A wafer robot's body is closed by a sheet cover, 1.5 mm thick and 244 mm in bore, which is sprung open at one vertical seam and wrapped round the frame. We need the piece that backs this 0.6 mm seam from inside and lets the cover be screwed shut and opened again for service. Five M3 screws, 6 mm long, pass the cover 3° round from the seam, the lowest 34 mm above the robot's foot and the others at 127 mm pitch. The base plate's top lies 19 mm above the foot and the flange's underside at 579 mm. The only load is the cover's own spring, in clean indoor air; 200 are needed a year.

The seam needs a backing along its whole height and threads that the thin cover can't offer. I cut the strip from 3 mm 5052 sheet by laser and bend it in a press brake, with a radius punch over a urethane pad, to the cover's inside radius of 122 mm, so that it lies close on both edges. Plate rolls won't do: the curve runs across the strip's narrow width, which they would leave flat. Cover and strip then share one alloy.

Three millimetres give an M3 thread six turns, and the 6 mm screws still come right through. The strip spans 14°, about 30 mm, centred on the seam. One half carries the five tapped holes. The other half, 15 mm wide, stays plain as a land for bonding to the cover's other edge, so the strip can't fall into the body when the screws are out.

It runs from 20 to 578 mm, which leaves 1 mm to base and flange. The holes are drilled and tapped after bending, so they point at the axis like the screws.

CAD program (build123d, mm):

```python
"""Seam strip."""

from build123d import *

PITCH = {2: 0.4, 2.5: 0.45, 3: 0.5, 4: 0.7, 5: 0.8, 6: 1, 6.35: 1.27}
TAP_DRILL = {2: 1.6, 2.5: 2.05, 3: 2.5, 4: 3.3, 5: 4.2, 6: 5, 6.35: 5.1}
BODY_D, COVER_T, HEIGHT = 247, 1.5, 600
BASE_T = 19
FLANGE_T = 18
FLANGE_SPIGOT = 3
FLANGE_UNDER = HEIGHT - FLANGE_T
CEILING = FLANGE_UNDER - FLANGE_SPIGOT
SEAM = -85.5
SEAM_SCREW = -82.5
SEAM_FOOT = 34
SEAM_PITCH = 127
SEAM_Z = [SEAM_FOOT + k * SEAM_PITCH for k in range(5)]
STRIP_T, STRIP_SPAN, STRIP_Z = 3, 14, (BASE_T + 1, CEILING - 1)  # backs the seam


def radial(r, angle, z, y=0):
    """A place on a face that looks outward at that angle; its x is level."""
    return Rot(0, 0, angle) * Pos(r, y, z) * Rot(0, 90, 0) * Rot(0, 0, 90)


def drilled(places, d, depth):
    with Locations(*places):
        Hole(d / 2, depth)


def tapped(places, d, depth, through=False):
    """A thread at its major diameter; a blind one is drilled three pitches deeper."""
    drilled(places, d, depth)
    if not through:
        drilled(places, TAP_DRILL[d], depth + 3 * PITCH[d])


def shell(outer, thick, z0, z1, start, sweep):
    with BuildPart() as part:
        with BuildSketch(Plane.XZ.rotated((0, 0, start))):
            Polygon((outer - thick, z0), (outer, z0), (outer, z1), (outer - thick, z1), align=None)
        revolve(axis=Axis.Z, revolution_arc=sweep)
    return part.part


with BuildPart() as strip:
    add(shell(BODY_D / 2 - COVER_T, STRIP_T, *STRIP_Z, SEAM - STRIP_SPAN / 2, STRIP_SPAN))
    tapped([radial(BODY_D / 2, SEAM_SCREW, z) for z in SEAM_Z], 3, 6, through=True)

result = strip.part
```
